- Closes the front of a sealed stepper motor, carries its front bearing and bolts it to a machine. Datum: mounting face on the shaft's axis, depths rearward, mm.
- Machine plate: NEMA 34, 86 square, pilot 73.025 × 1.5, four M5 on a 69.6 square, driven from behind.
- Stator end at 13.5: bore 52.16, outside 85 across with corners relieved to bands 55 wide.
- Bearing 35 × 11, from 1.5 to 12.5: 700 N across, 140 N along forward, 60 N rearward. Its inner ring, 21.4 outside, must be backed from the front while the 14 mm shaft is pressed in.
- Winding and insulator: 28.4 to 38.3 from the axis, reaching 9.5 ahead of the stator.
- Four M4 screws at (−24, 38) and every quarter turn; heads 7 × 2.6 on 1 mm washers, below the mounting face.
- Rotor gap 0.08: bearing and stator bore must be concentric.
- IP65 except at the shaft. 5,000 a year.

The bell has to put a bearing true to the stator's bore, so those two fits decide how it is made. I die cast it in A380 with a ring-shaped room for the winding, then turn a 52.18 mm spigot, 2 mm long, and the 35.008 mm bearing seat in one chucking.

A shoulder ahead of the bearing takes forward thrust. A 37 mm groove behind it takes a circlip for rearward thrust. The front opening is 16 mm at its face, with four notches reaching 21 mm across, through which a tool backs the inner ring.

The room is 11 mm deep. Its wall is milled straight at 38.7 mm radius, because casting draft would use up most of the 0.4 mm left round the insulator. An O-ring groove, 79 mm inside and 1.15 deep, faces the stator. The screw pockets are 4.2 mm deep, which keeps the heads 0.6 mm under the mounting face. The pilot's root is undercut, so that a sharp-edged plate lies flat.

CAD program (FreeCAD, mm):

```python
"""Front bell."""

import math
import FreeCAD as App
import Part
from FreeCAD import Vector

FRAME = 86
BAND = 56  # what the corner reliefs leave of each side
BAND_R = 5
RELIEF_R = 7
FLANGE_T = 7.5
FLANGE_R = 6
MOUNT_PITCH = 69.6
MOUNT_D = 5.6
PILOT_D = 73.025
PILOT_H = 1.5
PILOT_EDGE = 0.3
PILOT_UNDERCUT, PILOT_UNDERCUT_L = 0.2, 0.5  # lets a sharp-edged plate lie flat on the flange
RECESS_R = (18.5, 28)
RECESS_DEPTH = 0.6
RECESS_RIB = 6
OPENING_D = 16
NOTCH_W = 4.5
NOTCH_SPAN = 21  # a tool with four prongs backs the inner ring here while the shaft is pressed in
PORT_D = 2  # feeds wicking compound to the front bearing's seat, and is plugged by it
PORT_PITCH = 24
PORT_DEPTH = 4.5
TIE_X, TIE_Y = -24, 38
TIES = [(TIE_X, TIE_Y), (-TIE_Y, TIE_X), (-TIE_X, -TIE_Y), (TIE_Y, -TIE_X)]
TIE_POCKET_W = 8.5
TIE_POCKET_DEPTH = 4.2  # as cast; head and washer stay under the mounting face
TIE_HOLE_D = 4.5
STATOR_FRONT = 13.5
STOCK = 0.5  # on faces that are machined
DRAFT = 1.5
CORE_DRAFT = 2
POCKET_DRAFT = 3
CAST_R = 1
ROOT_R = 0.6  # at the foot of walls, ribs and bosses
ROOM_R = 38.7
WINDING_R = 32.5  # the middle of the end turns
FRONT_ROOM = 11
WALL_RUN_OUT = 0.5  # the room's wall is milled true to the spigot as far as the insulator reaches, and so much further
SPIGOT_L = 2
SPIGOT_TIGHT = 0.02  # turned 0.015 to 0.028 over the least bore, which is honed to +0.015: never loose
HUB_STOCK = 0.3
SPIGOT_RUN_OUT = 0.5
LEAD_IN = 0.5
NOSE_R = 0.4
SEAT_PLAY = 0.008  # H6, fine turned in one chucking with the spigot
SHOULDER_R = 14
FRONT_RELIEF = 12.8
HUB_POCKET_R, HUB_POCKET_W, HUB_POCKET_DEPTH, HUB_POCKET_ARC, HUB_POCKETS = 21.8, 3.6, 10, 44, 6
LOBE_X, LOBE_Y, LOBE_L, LOBE_W, LOBE_ANGLE = 22.2, 38.5, 8, 3.6, 23  # pockets that core out the corners
ORING_BORE = 79
GROOVE_W, GROOVE_DEPTH = 2, 1.15
ROTOR_D = 52  # ground to -0.01
AIR_GAP = 0.08  # the least
BORE_D = ROTOR_D + 2 * AIR_GAP
BEARING_D = 35
BEARING_W = 11
FRONT_BEARING = 1.5
FRONT_SHOULDER = FRONT_BEARING + BEARING_W
CIRCLIP_T = 1.5
CIRCLIP_GROOVE_D, CIRCLIP_GROOVE_W = 37, 1.6
CIRCLIP_GROOVE_Z = FRONT_SHOULDER - (CIRCLIP_GROOVE_W - CIRCLIP_T) / 2
FRONT_SEAT = STATOR_FRONT - FRONT_BEARING
SEAT_D = BEARING_D + SEAT_PLAY
SPIGOT_D = BORE_D + SPIGOT_TIGHT
CHEEK_H = 9.5


def slope(degrees):
    return math.tan(math.radians(degrees))


def at(r, angle):
    return r * math.cos(math.radians(angle)), r * math.sin(math.radians(angle))


def joined(stops):
    """A closed wire through corners (one point) and arcs (three points), with lines between them."""
    edges = []
    for stop, following in zip(stops, stops[1:] + stops[:1]):
        if len(stop) == 3:
            edges.append(Part.Arc(*stop).toShape())
        if (following[0] - stop[-1]).Length > 1e-6:
            edges.append(Part.LineSegment(stop[-1], following[0]).toShape())
    return Part.Wire(edges)


def section(*corners):
    """Half a section about Z through the corners (r, z) or (r, z, radius)."""
    points = [Vector(corner[0], 0, corner[1]) for corner in corners]
    stops = []
    for i, (corner, point) in enumerate(zip(corners, points)):
        if len(corner) == 2:
            stops.append([point])
            continue
        radius = corner[2]
        back = (points[i - 1] - point).normalize()
        ahead = (points[(i + 1) % len(points)] - point).normalize()
        half = back.getAngle(ahead) / 2
        reach = radius / math.tan(half)
        middle = (back + ahead).normalize() * (radius / math.sin(half) - radius)
        stops.append([point + back * reach, point + middle, point + ahead * reach])
    return Part.Face(joined(stops))


def revolved(half):
    return half.revolve(Vector(0, 0, 0), Vector(0, 0, 1), 360)


def smooth_wire(arcs, z, inset=0.0):
    """A wire through tangent arcs (x, y, radius, start angle, end angle), counterclockwise as a whole."""
    stops = []
    for x, y, r, start, end in arcs:
        r += -inset if end > start else inset
        stops.append([Vector(x, y, z) + Vector(*at(r, angle), 0) for angle in (start, (start + end) / 2, end)])
    return joined(stops)


def drafted(arcs, start, end, angle, radius=0):
    """A prism on the arcs that narrows by the draft angle from z = start to z = end, where its edge may be rounded."""
    inset = abs(end - start) * slope(angle)
    prism = Part.makeLoft([smooth_wire(arcs, start), smooth_wire(arcs, end, inset)], True, True)
    if radius:
        prism = prism.makeFillet(radius, [e for e in prism.Edges if abs(e.CenterOfMass.z - end) < 1e-3])
    return prism


def turned(arcs, angle):
    c, s = at(1, angle)
    return [(x * c - y * s, x * s + y * c, r, start + angle, end + angle) for x, y, r, start, end in arcs]


def polar(arcs, count):
    return [turned(arcs, i * 360 / count) for i in range(count)]


def square(pitch, x=0, y=0):
    """The four corners of a square pattern."""
    return [(x + a * pitch / 2, y + b * pitch / 2) for a, b in ((1, 1), (-1, 1), (-1, -1), (1, -1))]


def slot(x, y, centres, width, rotation):
    dx, dy = at(centres / 2, rotation)
    return [(x + dx, y + dy, width / 2, rotation - 90, rotation + 90),
            (x - dx, y - dy, width / 2, rotation + 90, rotation + 270)]


def outline():
    """The body's section: a square whose corners are relieved for the mounting screws."""
    across, band = FRAME / 2, BAND / 2
    corner = [(across - BAND_R, band - BAND_R, BAND_R, 0, 90),
              (band + RELIEF_R, band + RELIEF_R, RELIEF_R, 270, 180),
              (band - BAND_R, across - BAND_R, BAND_R, 0, 90)]
    return sum(polar(corner, 4), [])


def flange_outline():
    middle = FRAME / 2 - FLANGE_R
    return sum(polar([(middle, middle, FLANGE_R, 0, 90)], 4), [])


def recesses():
    """Four sectors of a ring, with ribs between them."""
    inner, outer = RECESS_R
    corner = 0.6
    side = RECESS_RIB / 2 + corner
    a = math.degrees(math.asin(side / (outer - corner)))
    b = math.degrees(math.asin(side / (inner + corner)))
    sector = [(*at(outer - corner, a), corner, -90, a),
              (0, 0, outer, a, 90 - a),
              (*at(outer - corner, 90 - a), corner, 90 - a, 180),
              (*at(inner + corner, 90 - b), corner, 180, 270 - b),
              (0, 0, inner, 90 - b, b),
              (*at(inner + corner, b), corner, 180 + b, 270)]
    return polar(turned(sector, 45), 4)


def opening():
    """A round opening with four notches."""
    r, half, tip, corner = OPENING_D / 2, NOTCH_W / 2, NOTCH_SPAN / 2, 0.5
    a = math.degrees(math.asin((half + corner) / (r + corner)))
    notch = [(*at(r + corner, -a), corner, 180 - a, 90),
             (tip - corner, corner - half, corner, -90, 0),
             (tip - corner, half - corner, corner, 0, 90),
             (*at(r + corner, a), corner, -90, a - 180),
             (0, 0, r, a, 90 - a)]
    return sum(polar(notch, 4), [])


def screw_pockets(width):
    """Four pockets round the screw heads, open to the sides."""
    return polar(slot(TIE_X, TIE_Y + width / 2, width, width, 90), 4)


def hub_pockets():
    r, end = HUB_POCKET_W / 2, HUB_POCKET_ARC / 2
    pocket = [(0, 0, HUB_POCKET_R + r, -end, end),
              (*at(HUB_POCKET_R, end), r, end, end + 180),
              (0, 0, HUB_POCKET_R - r, end, -end),
              (*at(HUB_POCKET_R, -end), r, 180 - end, 360 - end)]
    return polar(pocket, HUB_POCKETS)


def lobe_pockets():
    """In the four corners without a screw."""
    return polar(slot(LOBE_X, LOBE_Y, LOBE_L - LOBE_W, LOBE_W, -LOBE_ANGLE), 4)


def depth_section(face, way, *corners):
    """A section through corners (r, depth), where depths count from z = face along way, 1 or -1."""
    return section(*[(r, face + way * depth, *radius) for r, depth, *radius in corners])


def cast_room(face, way, depth):
    """The room for the end turns, between hub and wall."""
    hub, lean = SPIGOT_D / 2 + HUB_STOCK, slope(CORE_DRAFT)
    return depth_section(face, way, (hub, -SPIGOT_L), (hub + lean * (depth + SPIGOT_L), depth, CAST_R),
                         (ROOM_R - lean * depth, depth, CAST_R), (ROOM_R + lean * SPIGOT_L, -SPIGOT_L))


def cast_seat(face, way, seat, relief):
    """The cored bearing seat, and the relief that clears the inner ring."""
    mouth, floor = BEARING_D / 2 - 0.3, seat - STOCK
    return depth_section(face, way, (0, -SPIGOT_L), (mouth, -SPIGOT_L), (mouth - slope(CORE_DRAFT) * (floor + SPIGOT_L), floor, CAST_R),
                         (SHOULDER_R, floor), (SHOULDER_R - 0.5, relief, CAST_R), (0, relief))


def turned_spigot(face, way):
    """What the lathe takes off the joint face and the spigot."""
    r = SPIGOT_D / 2
    return depth_section(face, way, (r - LEAD_IN, -SPIGOT_L), (r, LEAD_IN - SPIGOT_L), (r, SPIGOT_RUN_OUT, NOSE_R),
                         (WINDING_R, SPIGOT_RUN_OUT), (WINDING_R, 0), (FRAME, 0), (FRAME, -SPIGOT_L))


def turned_seat(face, way, seat):
    r = SEAT_D / 2
    return depth_section(face, way, (0, -SPIGOT_L), (r + LEAD_IN, -SPIGOT_L), (r, LEAD_IN - SPIGOT_L), (r, seat, NOSE_R), (0, seat))


def milled_wall(face, way, height):
    """Takes the draft out of the room's wall round an insulator of this height."""
    depth = height + WALL_RUN_OUT
    return depth_section(face, way, (WINDING_R, -SPIGOT_L), (ROOM_R, -SPIGOT_L), (ROOM_R, depth), (WINDING_R, depth))


def seal_groove(face, way):
    r = ORING_BORE / 2
    return depth_section(face, way, (r, 0), (r, GROOVE_DEPTH), (r + GROOVE_W, GROOVE_DEPTH), (r + GROOVE_W, 0))


def front_bell_casting():
    side = (STATOR_FRONT, -1)
    flange = flange_outline()

    neck = drafted(outline(), FLANGE_T, STATOR_FRONT + STOCK, DRAFT)
    neck = neck.fuse(Part.makeCylinder(FRAME, FLANGE_T))
    foot = [e for e in neck.Edges if abs(e.CenterOfMass.z - FLANGE_T) < 1e-3 and e.Length < FRAME]
    neck = neck.makeFillet(ROOT_R, foot)
    neck = neck.common(drafted(flange, FLANGE_T, STATOR_FRONT + STOCK, DRAFT))

    pilot_r, pilot_h = PILOT_D / 2 + STOCK, PILOT_H - STOCK
    pilot = Part.makeCone(pilot_r, pilot_r - pilot_h * slope(2 * POCKET_DRAFT), pilot_h, Vector(0, 0, -STOCK), Vector(0, 0, -1))
    hub = Part.makeCylinder(WINDING_R, SPIGOT_L, Vector(0, 0, STATOR_FRONT))

    bell = drafted(flange, FLANGE_T, -STOCK, DRAFT)
    for boss in (neck, pilot, hub):
        bell = bell.fuse(boss)
    bell = bell.removeSplitter()

    bell = bell.cut(revolved(cast_room(*side, FRONT_ROOM)))
    bell = bell.cut(revolved(cast_seat(*side, FRONT_SEAT, FRONT_RELIEF)))
    hub_top = STATOR_FRONT + SPIGOT_L
    for pocket in hub_pockets():
        bell = bell.cut(drafted(pocket, hub_top, hub_top - HUB_POCKET_DEPTH, POCKET_DRAFT, CAST_R))
    for recess in recesses():
        bell = bell.cut(drafted(recess, -PILOT_H, RECESS_DEPTH - PILOT_H, 20))
    bell = bell.cut(drafted(opening(), -PILOT_H, STATOR_FRONT - FRONT_RELIEF, 2 * POCKET_DRAFT))
    for pocket in screw_pockets(TIE_POCKET_W):
        bell = bell.cut(drafted(pocket, -STOCK, TIE_POCKET_DEPTH, POCKET_DRAFT))
    for pocket in lobe_pockets():
        bell = bell.cut(drafted(pocket, STATOR_FRONT + STOCK, STATOR_FRONT - FRONT_ROOM, POCKET_DRAFT, CAST_R))
    return bell


side = (STATOR_FRONT, -1)
pilot, root = PILOT_D / 2, PILOT_D / 2 - PILOT_UNDERCUT
port = revolved(section((0, -PILOT_H), (PORT_D / 2, -PILOT_H), (PORT_D / 2, PORT_DEPTH - PILOT_H), (0, PORT_DEPTH - PILOT_H + 0.3 * PORT_D)))

bell = front_bell_casting()
bell = bell.cut(revolved(turned_spigot(*side)))
# the seam of the seat runs into a port
bell = bell.cut(revolved(turned_seat(*side, FRONT_SEAT)).rotated(Vector(0, 0, 0), Vector(0, 0, 1), 45))
bell = bell.cut(Part.makeCylinder(CIRCLIP_GROOVE_D / 2, CIRCLIP_GROOVE_W, Vector(0, 0, CIRCLIP_GROOVE_Z)))
bell = bell.cut(revolved(section((pilot - PILOT_EDGE, -PILOT_H), (FRAME, -PILOT_H), (FRAME, 0), (root, 0, PILOT_UNDERCUT),
                                 (root, PILOT_UNDERCUT - PILOT_UNDERCUT_L), (pilot, -PILOT_UNDERCUT_L), (pilot, PILOT_EDGE - PILOT_H))))
bell = bell.cut(revolved(seal_groove(*side)))
bell = bell.cut(revolved(milled_wall(*side, CHEEK_H)))
for x, y in square(MOUNT_PITCH):
    bell = bell.cut(Part.makeCylinder(MOUNT_D / 2, FRAME, Vector(x, y, -PILOT_H)))
for x, y in TIES:
    bell = bell.cut(Part.makeCylinder(TIE_HOLE_D / 2, FRAME, Vector(x, y, -PILOT_H)))
for x, y in square(PORT_PITCH):
    # the seam of each port faces the axis
    inward = math.degrees(math.atan2(-y, -x))
    bell = bell.cut(port.rotated(Vector(0, 0, 0), Vector(0, 0, 1), inward).translated(Vector(x, y, 0)))

result = bell
Part.show(result)
```
